Each arm of a wafer robot is driven by a servo through a toothed belt and a 50:1 hollow reducer. Design the pulley on the reducer's input.

- Motor: 3000 rpm, 16-tooth pulley with flanges. The arm must turn at 30 rpm.
- Belt: round-tooth 5 mm pitch, 9 mm wide.
- The reducer's input shaft ends in a 32 mm diameter face that points down, with six M3 threads 4.5 mm deep on a 25.5 mm circle and a 19 mm bore. The 32 mm diameter runs 6.6 mm up from the face.
- A 12 mm pipe and a flow of air pass through that bore and must pass the pulley too.
- Peak torque at the arm: 34 N m.
- No more than 12 mm of room below the shaft's face, screw heads included.
- The pulley must run true, as it turns at 1500 rpm under the wafers.

Two per robot, 600 a year.

Thirty rpm through 50:1 asks 1500 rpm at the input, half the motor's speed, so the pulley has 32 teeth. The reducer passes on about 70% of the power, so the peak is 34 / (50 × 0.7) = 0.97 N m; on a pitch radius of 25.5 mm the belt pulls only 38 N. Aluminium is ample, and hard anodising protects the grooves from wear.

The body is turned so that the tooth tips and a 32.04 mm register, 2 mm deep, come from one chucking and run true to each other. The grooves are then milled. The 32.04 mm holds after anodising: a hard layer 0.05 mm thick closes the register by as much, which is more than its 0.04 mm of play, so for such a layer it is turned to 32.09 mm. The toothed face is 11 mm wide for the 9 mm belt. It has no flanges, since those on the motor pulley guide the belt.

The six screw heads sit in a recess 3 mm deep, flush with the underside, and the pulley reaches just 9 mm below the shaft's face. A 6 mm web lets M3 × 10 screws engage by 4 mm. The 19 mm bore continues the shaft's.

The part in CadQuery (millimetres):

```python
"""Reach input pulley."""

import math
import cadquery as cq

FIT = 0.04
CLEAR = {2: 2.4, 2.5: 2.9, 3: 3.4, 4: 4.5, 5: 5.5, 6: 6.6, 8: 9}
BELT_PITCH = 5
BELT_CORD = 0.57
TOOTH_W = 3.05
TOOTH_FLANK = 6
GROOVE_DEPTH = 2.1
GROOVE_TIP = 0.45


def polar(radius, angles, about=(0, 0)):
    return [(about[0] + radius * math.cos(math.radians(a)), about[1] + radius * math.sin(math.radians(a))) for a in angles]


def circle_of(pcd, count, start=0, about=(0, 0)):
    return polar(pcd / 2, [start + 360 * k / count for k in range(count)], about)


REACH_GEAR = dict(od=84, flange=7, pcd=74, body=64, depth=28.5, face=20, end=-35.5, bore=19, shaft=24, pilot=29,
                  out_d=54, out_pcd=40, out_n=12, out_m=3, in_d=32, in_pcd=25.5)
INPUT_W, INPUT_PILOT, INPUT_RECESS = 11, 2, 3  # pulleys on the reducers' inputs


def input_holes(gear):
    return circle_of(gear["in_pcd"], 6)


REACH_TEETH = (32, 16)


def disc(d, z0, z1):
    return cq.Workplane("XY", origin=(0, 0, z0)).circle(d / 2).extrude(z1 - z0)


def pitch_r(teeth):
    return teeth * BELT_PITCH / math.tau


def tooth_points(depth, over=0):
    """Ends of the flanks and tip of a round tooth that points to -x; the flanks run on to x = over."""
    radius, flank = TOOTH_W / 2, math.radians(TOOTH_FLANK)
    x, y = radius - depth - radius * math.sin(flank), radius * math.cos(flank)
    root = y + (over - x) * math.tan(flank)
    return [(over, -root), (x, -y), (-depth, 0), (x, y), (over, root)]


def toothed(teeth, z0, z1, start=0):
    """An HTD 5M pulley from z0 to z1 with a groove at the angle start."""
    tip = pitch_r(teeth) - BELT_CORD
    a, b, root, c, d = tooth_points(GROOVE_DEPTH, GROOVE_TIP)
    groove = (
        cq.Workplane("XY", origin=(0, 0, z0))
        .moveTo(*c).lineTo(*d).lineTo(*a).lineTo(*b)
        .threePointArc(root, c)
        .close()
        .extrude(z1 - z0)
        .val()
    )
    grooves = (
        cq.Workplane("XY")
        .polarArray(tip, start, 360, teeth)
        .eachpoint(lambda loc: groove.moved(loc), True)
    )
    return (
        disc(2 * tip, z0, z1)
        .cut(grooves)
        .edges("|Z")
        .filter(lambda e: math.hypot(e.Center().x, e.Center().y) > tip - 0.01)
        .fillet(GROOVE_TIP)
    )


gear = REACH_GEAR
teeth = REACH_TEETH[0]
pilot_d = gear["in_d"] + FIT

result = (
    toothed(teeth, INPUT_PILOT - INPUT_W, INPUT_PILOT)
    .cut(disc(pilot_d, 0, INPUT_PILOT))
    .cut(disc(gear["in_pcd"] + 7.5, INPUT_PILOT - INPUT_W, INPUT_PILOT - INPUT_W + INPUT_RECESS))
    .cut(disc(gear["bore"], -INPUT_W, 0))
    .cut(cq.Workplane("XY").pushPoints(input_holes(gear)).circle(CLEAR[3] / 2).extrude(-INPUT_W))
    .faces(">Z")
    .edges("%CIRCLE")
    .filter(lambda e: abs(2 * e.radius() - pilot_d) < 0.01)
    .chamfer(0.3)
)
```
